- Body of a small indoor tracked robot; 100 a year.
- Datum: floor under the rear axle; x rearward, y right, z up, mm.
- Track modules: stand-off faces at y ±37.5, with 7.8 x 1.5 spigots and M4 screws at (x, z) (-58.5, 41.5) and (-42.9, 45.1).
- Board spacers stand on a plane falling 20° forward from (29, 84). M2 screws end 3.6 below it at (u, y), u up the slope: (-14, 19), (-15.3, -29.3), (-66.1, 13.9), (-66.1, -14.1), (-73, 7), (-73, -15), (-101, ±15).
- Cell holder below: screws at (-93.5, -17), (-26.5, 17). A strap 20 x 1.2 goes round it, between it and the deck.
- Sensor board 45 x 20 x 1.6: front x -122.5, centre z 31, screws y ±20.5, z 39.25.
- Switch cut-out 13.8 x 8.8 at (u, y) (-13, 28); its barbs catch 2 below the spacers' plane.
- Motor and battery leads come up through the deck at (u, y) (-75, ±25.5), plugs first; the largest plug is 7.4 x 5.8.
- Nose cover 72.8 x 68 x 2.5, centre (x, z) (-109.8, 62), rising 40° rearward, removable by hand.
- Load: 100 N from above; each track pushes up 50 N at y ±54.6.
- Keep clear: servos at y ±20 to ±41, x -23 to 12, z 21 to 41.

Everything hangs on two walls and a deck, so I print them as one PETG piece, lying on the left wall. The layers then run along the walls, which bend under the hand's load.

The walls are 2 mm thick, with their inner faces 71 mm apart. At the module screws a doubler brings them to 3.5 mm. The 50 N acts 19 mm away, and 943 N mm over 27 mm of width gives 17 MPa. Bosses 10 mm across take M4 brass inserts behind 8 mm seats for the spigots.

The deck is 4 mm thick. Hexagonal pockets from below hold the M2 nuts, so the screws end inside the deck. Two ribs underneath take the cell holder's screws.

The sensor screws to a shelf on each wall and leans on gussets. The cover slides into grooves 1 mm deep. Their top ends are flared to catch its tip, and the walls spring shut behind it.

The model, in build123d:

```python
"""Hull. One piece: the flat deck, the bulkhead and the nose floor between the two walls."""

from math import acos, atan2, cos, degrees, hypot, radians, sin, tan
from build123d import *

LEFT, RIGHT = -1, 1
SIDES = (LEFT, RIGHT)


def polar(start, length, angle):
    """The point that lies a length from start, at an angle."""
    return (start[0] + length * cos(radians(angle)), start[1] + length * sin(radians(angle)))


INSERT_D = 5
SMALL_PILOT_D = 1.3
HOLDER_PILOT_D = 2
M2_CLOSE = 2.2
M2_NUT_FLATS = 4
LEAD_IN, EDGE, FIT = 0.4, 0.3, 0.2  # chamfer at a mouth, chamfer on the print bed, play in a printed seat
DRILL_POINT = 118
HULL_IN = 35.5
WALL_T = 2
HULL_OUT = HULL_IN + WALL_T
NOSE, BROW, CROWN, TAIL, CHIN = (-140.5, 41), (-85, 87), (25.5, 95), (45, 84.5), (-124, 14.5)
KEEL_ANGLE, KEEL_LENGTH, WALL_CORNER_R = 13, 81, 0.6
HEEL = polar(CHIN, KEEL_LENGTH, KEEL_ANGLE)
HULL_BOLT, HULL_BOLT_PITCH = (-58.5, 41.5), 16
HULL_BOLTS = [HULL_BOLT, polar(HULL_BOLT, HULL_BOLT_PITCH, KEEL_ANGLE)]
DOUBLER_R, DOUBLER_T = 9, 1.5  # thickens the wall from the bolts up to the deck
INSERT_BOSS_D, INSERT_BOSS = 10, 8
SPIGOT_HOLE = 8
SPIGOT_SEAT = 2.6
FLOOR_START, FLOOR_RISE, RIB_T = 3, 0.6, 2.5
FLOOR_LENGTH = 16  # behind it a bulkhead rises to the deck
DECK_END, DECK_ANGLE, DECK_LENGTH, DECK_T = (29, 84), 20, 135, 4
DECK = Plane(origin=(DECK_END[0], 0, DECK_END[1]), x_dir=(cos(radians(DECK_ANGLE)), 0, sin(radians(DECK_ANGLE))),
             z_dir=(-sin(radians(DECK_ANGLE)), 0, cos(radians(DECK_ANGLE))))
LEAD_HOLE, LEAD_HOLE_D = (-75, 25.5), 10
SWITCH_AT, SWITCH_CUTOUT = (-13, 28), (13.8, 8.8)  # KCD11 rocker switch
SWITCH_RELIEF, SWITCH_PANEL = (18, 12), 2  # the deck is thinned from below for the switch's barbs
HOOK_U, HOOK_WINDOW, HOOK_D = -8.5, (9, 16), 8  # window with a tongue
DECK_SLOTS = [((-14.5, 19), 11.5, 0), ((-64, 13.9), 11.5, 0), ((-73, 5.5), 7, 90)]
NUT_SEAT = 1.6  # the boards' nuts lie in pockets from below, which leave so much of the deck
PANEL_ANGLE = degrees(atan2(BROW[1] - NOSE[1], BROW[0] - NOSE[0]))
PANEL_START, PANEL_LENGTH, PANEL_SUNK, PANEL_T = 3, 68, 2.2, 2.5
PANEL_GROOVE = 1
GROOVE_MOUTH, GROOVE_FLARE = 10, 1  # the groove's top end is flared to both sides, to catch the panel's tip
PANEL_CENTRE = polar(polar(NOSE, PANEL_START + PANEL_LENGTH / 2, PANEL_ANGLE), PANEL_SUNK + PANEL_T / 2, PANEL_ANGLE - 90)
PCB_T = 1.6
SENSOR_X, SENSOR_Z, SENSOR_PCB = -122.5, 31, (45, 20)
SENSOR_HOLES = (41, 16.5)
SENSOR_BACK = SENSOR_X + PCB_T
SHELF_Z, SHELF_T, SHELF_END = SENSOR_Z + SENSOR_HOLES[1] / 2, 4, -99
SHELF_IN, SHELF_PILOT = 17, 4.5
GUSSET, GUSSET_T = 14, 2  # under each shelf, behind the board
UNO_Y = 21.5
UNO_HOLES = [(14, 2.5), (66.1, 7.6), (66.1, 35.6), (15.3, 50.8)]
UNO_SCREWS = [(-x, UNO_Y - y) for x, y in UNO_HOLES]
DRIVER_U = -95.5
DRIVER_HOLES = [(22.5, 7), (22.5, -15), (-5.5, 15), (-5.5, -15)]
DRIVER_SCREWS = [(DRIVER_U + x, y) for x, y in DRIVER_HOLES]
BOARD_SCREWS = UNO_SCREWS + DRIVER_SCREWS
DECK_HOLES = UNO_SCREWS[2:] + DRIVER_SCREWS[1:]  # for the screws that have no slot
HOLDER_U = -60
HOLDER_HOLE = (33.5, 17)  # in the corner beside each spring, past the cell's end
HOLDER_SCREWS = [(HOLDER_U + side * HOLDER_HOLE[0], side * HOLDER_HOLE[1]) for side in SIDES]
HOLDER_RIB_W, HOLDER_RIB, HOLDER_PILOT = 7, 3, 5.4  # it stands on two ribs, between which the strap passes over it


def across(y):
    """The upright plane at y; its x and y are the robot's x and z."""
    return Plane.XZ.offset(-y)


def on_deck(u, height):
    """(x, z) of a place on the deck."""
    return polar(polar(DECK_END, u, DECK_ANGLE), height, DECK_ANGLE + 90)


def on_keel(along, height):
    """(x, z) of a place over the wall's lower front edge."""
    return polar(polar(CHIN, along, KEEL_ANGLE), height, KEEL_ANGLE + 90)


def outline(points):
    """A face through corners, whichever way round they are listed."""
    area = sum(a[0] * b[1] - a[1] * b[0] for a, b in zip(points, [*points[1:], points[0]]))
    return Face(Wire.make_polygon(points if area > 0 else points[::-1]))


def two_circles(a, a_r, b, b_r):
    """The face that a string closes round two circles."""
    way = degrees(atan2(b[1] - a[1], b[0] - a[0]))
    spread = degrees(acos((a_r - b_r) / hypot(b[0] - a[0], b[1] - a[1])))
    a1, a2, b1, b2 = (polar(c, r, way + s * spread) for c, r in ((a, a_r), (b, b_r)) for s in (1, -1))
    return Face(Wire([Edge.make_three_point_arc(a1, polar(a, a_r, way + 180), a2), Edge.make_line(a2, b2),
                      Edge.make_three_point_arc(b2, polar(b, b_r, way), b1), Edge.make_line(b1, a1)]))


def edges_at(part, axis, at):
    """The edges that lie in the plane square to an axis at that place."""
    return part.edges().filter_by(lambda e: all(abs(e.position_at(t).dot(axis.direction) - at) < 1e-4 for t in (0, 0.3, 0.6)))


def drilled(d, depth):
    """A blind hole down from z = 0, with its lead-in and the drill's point."""
    point = d / 2 / tan(radians(DRILL_POINT / 2))
    with BuildPart() as hole:
        with BuildSketch(Plane.XZ):
            add(outline([(0, 0), (d / 2 + EDGE, 0), (d / 2, -EDGE), (d / 2, -depth), (0, -depth - point)]))
        revolve(axis=Axis.Z)
    return hole.part


def hull_wall():
    """The right wall, with the panel's groove, the sensor's shelf and the seats of its track module."""
    inward, inside = (0, -1, 0), across(HULL_IN)
    groove_l, groove_w = PANEL_LENGTH / 2 + FIT, (PANEL_T + FIT) / 2
    groove = [(-groove_l, groove_w), (groove_l - GROOVE_MOUTH, groove_w), (groove_l, groove_w + GROOVE_FLARE)]
    shelf_under, shelf_top, shelf_root = SHELF_Z - SHELF_T / 2, SHELF_Z + SHELF_T / 2, on_deck(RIB_T - DECK_LENGTH, 0)
    notch_y = SENSOR_PCB[0] / 2 + FIT
    with BuildPart() as wall:
        with BuildSketch(inside) as profile:
            add(outline([NOSE, CHIN, HEEL, TAIL, CROWN, BROW]))
            fillet(profile.vertices(), WALL_CORNER_R)
        extrude(amount=WALL_T, dir=(0, 1, 0))
        chamfer(edges_at(wall, Axis.Y, HULL_OUT), EDGE)
        # groove for the front panel
        with BuildSketch(inside):
            with Locations(Location(PANEL_CENTRE, PANEL_ANGLE)):
                add(outline(groove + [(x, -y) for x, y in reversed(groove)]))
        extrude(amount=PANEL_GROOVE, dir=(0, 1, 0), mode=Mode.SUBTRACT)
        # shelf from the deck forward, notched for the corner of the sensor's board
        with BuildSketch(inside):
            add(outline([(SENSOR_X, shelf_under), (shelf_root[0], shelf_under), shelf_root, (SHELF_END, shelf_top), (SENSOR_X, shelf_top)]))
        extrude(amount=HULL_IN - SHELF_IN, dir=inward)
        with BuildSketch(Plane.XY.offset(SHELF_Z)):
            add(outline([(SENSOR_X, 0), (SENSOR_X, notch_y + LEAD_IN), (SENSOR_X + LEAD_IN, notch_y), (SENSOR_BACK, notch_y), (SENSOR_BACK, 0)]))
        extrude(amount=SHELF_T, both=True, mode=Mode.SUBTRACT)
        # gusset on which the board leans
        with BuildSketch(across(SHELF_IN)):
            add(outline([(SENSOR_BACK, shelf_under), (SENSOR_BACK, shelf_under - GUSSET), (SENSOR_BACK + GUSSET_T, shelf_under - GUSSET), (SENSOR_BACK + GUSSET, shelf_under)]))
        extrude(amount=GUSSET_T, dir=(0, 1, 0))
        with Locations(Plane(origin=(SENSOR_BACK, SENSOR_HOLES[0] / 2, SHELF_Z), z_dir=(-1, 0, 0)).location):
            add(drilled(SMALL_PILOT_D, SHELF_PILOT), mode=Mode.SUBTRACT)
        # doubler, bosses and holes for the track module
        with BuildSketch(inside):
            add(two_circles(HULL_BOLTS[0], DOUBLER_R, HULL_BOLTS[1], DOUBLER_R))
        extrude(amount=DOUBLER_T, dir=inward)
        with BuildSketch(inside):
            with Locations(*HULL_BOLTS):
                Circle(INSERT_BOSS_D / 2)
        extrude(amount=INSERT_BOSS, dir=inward)
        with Locations(*[Plane(origin=(x, HULL_OUT, z), z_dir=(0, 1, 0)).location for x, z in HULL_BOLTS]):
            CounterBoreHole(INSERT_D / 2, SPIGOT_HOLE / 2, SPIGOT_SEAT)
        mouths = edges_at(wall, Axis.Y, HULL_OUT).filter_by(lambda e: e.is_closed)
        mouths += edges_at(wall, Axis.Y, HULL_OUT - SPIGOT_SEAT).filter_by(lambda e: e.radius < SPIGOT_HOLE / 2 - EDGE)
        chamfer(mouths, EDGE)
    return wall.part


floor_end, floor_top = FLOOR_START + FLOOR_LENGTH, FLOOR_RISE + RIB_T
top = [on_deck(0, 0), on_deck(-DECK_LENGTH, 0), on_keel(floor_end - RIB_T, floor_top), on_keel(FLOOR_START, floor_top)]
under = [on_deck(0, -DECK_T), on_deck(-DECK_LENGTH, -DECK_T), on_keel(floor_end, FLOOR_RISE), on_keel(FLOOR_START, FLOOR_RISE)]
nut_room, wall = M2_NUT_FLATS + FIT, hull_wall()
with BuildPart() as hull:
    with BuildSketch(across(0)):
        add(outline(top + under[::-1]))
        with Locations(*[on_deck(u, -DECK_T) for u, _ in HOLDER_SCREWS]):
            Rectangle(HOLDER_RIB_W, 2 * HOLDER_RIB, rotation=DECK_ANGLE)
    extrude(amount=HULL_IN, both=True)
    # openings of the deck
    with BuildSketch(DECK):
        with Locations((HOOK_U, 0)):
            Rectangle(*HOOK_WINDOW)
        with Locations((HOOK_U - HOOK_WINDOW[0] / 2, 0)):
            Circle(HOOK_D / 2, mode=Mode.SUBTRACT)
        with Locations(*[(LEAD_HOLE[0], side * LEAD_HOLE[1]) for side in SIDES]):
            Circle(LEAD_HOLE_D / 2)
        with Locations(SWITCH_AT):
            Rectangle(*SWITCH_CUTOUT)
        for centre, length, direction in DECK_SLOTS:
            with Locations(centre):
                SlotOverall(length, M2_CLOSE, rotation=direction)
        with Locations(*DECK_HOLES):
            Circle(M2_CLOSE / 2)
    extrude(amount=-DECK_T, mode=Mode.SUBTRACT)
    chamfer(hull.edges().filter_by(GeomType.CIRCLE).filter_by(lambda e: abs(e.radius - LEAD_HOLE_D / 2) < 0.01), EDGE)
    # from below: room for the switch's barbs, pockets that keep the boards' nuts from turning, and the cell holder's pilots
    with BuildSketch(DECK.offset(-SWITCH_PANEL)):
        with Locations(SWITCH_AT):
            Rectangle(*SWITCH_RELIEF)
    extrude(amount=SWITCH_PANEL - DECK_T, mode=Mode.SUBTRACT)
    with BuildSketch(DECK.offset(-NUT_SEAT)):
        with Locations(*BOARD_SCREWS):
            RegularPolygon(nut_room / 2, 6, major_radius=False)
    extrude(amount=NUT_SEAT - DECK_T, mode=Mode.SUBTRACT)
    with BuildSketch(DECK.offset(-DECK_T - HOLDER_RIB)):
        with Locations(*HOLDER_SCREWS):
            Circle(HOLDER_PILOT_D / 2)
    extrude(amount=HOLDER_PILOT, mode=Mode.SUBTRACT)
    add(wall)
    add(mirror(wall, Plane.XZ, mode=Mode.PRIVATE))

result = hull.part
```
